- Ties the two long sides of a conveyor's floor frame together, low down between its ends.
- The sides are hollow sections 80 mm high, with inner faces 920 mm apart and centres 100 mm above the floor.
- In most frames, plastic cable trunking 60 mm wide runs lengthwise of the conveyor, across these ties, and is stuck to their tops, so they need a flat upper face.
- People step on it when they reach under the belts: allow 1.5 kN at mid-length.
- 14 in each machine, so 56 a year. Dry hall.

A footstep is the hardest thing this tie sees. Across 920 mm, 1.5 kN gives 1,500 × 920 / 4 = 345 N m.

A square tube of 50 × 50 × 3 mm in S235 takes that at about 45 MPa and dips some 0.6 mm. Its flat top gives the trunking a surface to stick to, which a round tube would not.

Centred on the 80 mm sides, it leaves 15 mm above and below for the weld. Both ends are sawn square at 920 mm and butt against the sides, so no notching is needed. It has no holes. The whole frame is painted after welding.

The part in CadQuery (millimetres):

```python
"""Middle cross tube."""

import cadquery as cq

LANE_W = 1020
LOWER_TUBE = (50, 80, 3)
STRUT = (50, 50, 3)


def hollow_section(width, height, wall):
    """EN 10219 hollow section across x."""
    outer = cq.Sketch().rect(width, height).vertices().fillet(2 * wall)
    inner = cq.Sketch().rect(width - 2 * wall, height - 2 * wall).vertices().fillet(wall)
    return outer.reset().face(inner, mode="s")


def box_tube(section, length):
    """A hollow section along x."""
    return cq.Workplane("YZ").placeSketch(hollow_section(*section)).extrude(length / 2, both=True)


result = box_tube(STRUT, LANE_W - 2 * LOWER_TUBE[0])
```
